Three pivots of a toggle clamp use the same permanent pin, 600,000 pins a year. Each joint is a fork with one piece turning inside it.

From the outer face of the first cheek:
- first cheek, 1.5 mm thick, 3.5 mm hole;
- gap of 2.0 to 2.4 mm, holding a 2 mm piece with a 3.5 mm hole;
- second cheek, 1.5 mm thick, 3.0 mm hole.

What it has to do:
- Carry 450 N from the middle piece to both cheeks, in either direction.
- Leave the joint free to turn, however hard the pin is fastened.
- Keep within 2.5 mm of its own axis outside the cheeks, as one fork's flat seats end there at a step, and a guide stands close by.
- Never loosen under vibration. It isn't taken apart again.

The two hole sizes allow a shouldered rivet. Its 3.4 mm journal is 3.9 mm long, the first cheek plus the widest gap, and its 2.9 mm tail fills the second cheek. The tail is rolled over that cheek against the shoulder. The setting force therefore closes on 1.5 mm of steel and never squeezes the fork.

The load splits into 225 N on each side. The weaker section is the tail at the shoulder: 225 / 6.6 mm² = 34 MPa. Pressure in the second cheek is 225 / (2.9 × 1.5) = 52 MPa. Soft C10C is ample, and it rolls without cracking.

Head and rolled rim are both 4.5 mm across, within the 2.5 mm radius. The tail's end is hollow, 2.2 mm wide, so a thin wall curls over at low force; as set, the hollow ends short of the shear plane. Two blows in a cold header form the whole pin with no waste, which suits 600,000 a year. Nickel plated.

The part in FreeCAD (millimetres):

```python
"""Rivet. Semi-tubular, as set. z = 0 is the shoulder: the tail is rolled over one cheek against it, so that setting squeezes no joint."""

import math

import FreeCAD as App
import Part
from FreeCAD import Vector

PIVOT_HOLE = 3.5
TAIL_HOLE = 3.0
PLAY = 0.1
SLOT_W = 2.4
LEVER_T = 1.5
JOURNAL_D, HEAD_D, HOLLOW_D, ROLL_H = PIVOT_HOLE - PLAY, 4.5, 2.2, 0.7
HEAD_H, HEAD_RIM, HOLLOW_L, HOLLOW_POINT = 1.0, 0.4, 0.5, 0.4
JOURNAL_L = SLOT_W + LEVER_T

journal, tail, head, hollow = JOURNAL_D / 2, (TAIL_HOLE - PLAY) / 2, HEAD_D / 2, HOLLOW_D / 2
floor, crown, wall, middle = LEVER_T - HOLLOW_L, -JOURNAL_L - HEAD_H, tail - hollow, (head + hollow) / 2

# The dome is a sphere centred on the axis
dome_h = HEAD_H - HEAD_RIM
dome_r = (head**2 + dome_h**2) / (2 * dome_h)
half = math.asin(head / dome_r) / 2

bore = Part.makePolygon([
    Vector(hollow, 0, LEVER_T),
    Vector(hollow, 0, floor),
    Vector(0, 0, floor - HOLLOW_POINT),
    Vector(0, 0, crown),
])
dome = Part.Arc(
    Vector(0, 0, crown),
    Vector(dome_r * math.sin(half), 0, crown + dome_r * (1 - math.cos(half))),
    Vector(head, 0, -JOURNAL_L - HEAD_RIM),
).toShape()
shank = Part.makePolygon([
    Vector(head, 0, -JOURNAL_L - HEAD_RIM),
    Vector(head, 0, -JOURNAL_L),
    Vector(journal, 0, -JOURNAL_L),
    Vector(journal, 0, 0),
    Vector(tail, 0, 0),
    Vector(tail, 0, LEVER_T),
])
curl = Part.Arc(
    Vector(tail, 0, LEVER_T),
    Vector(middle, 0, LEVER_T + ROLL_H - wall),
    Vector(head - wall, 0, LEVER_T),
).toShape()
lip = Part.LineSegment(Vector(head - wall, 0, LEVER_T), Vector(head, 0, LEVER_T)).toShape()
roll = Part.Arc(
    Vector(head, 0, LEVER_T),
    Vector(middle, 0, LEVER_T + ROLL_H),
    Vector(hollow, 0, LEVER_T),
).toShape()

profile = Part.Face(Part.Wire([bore, dome, shank, curl, lip, roll]))
rivet = profile.revolve(Vector(0, 0, 0), Vector(0, 0, 1), 360)

result = rivet
Part.show(result)
```
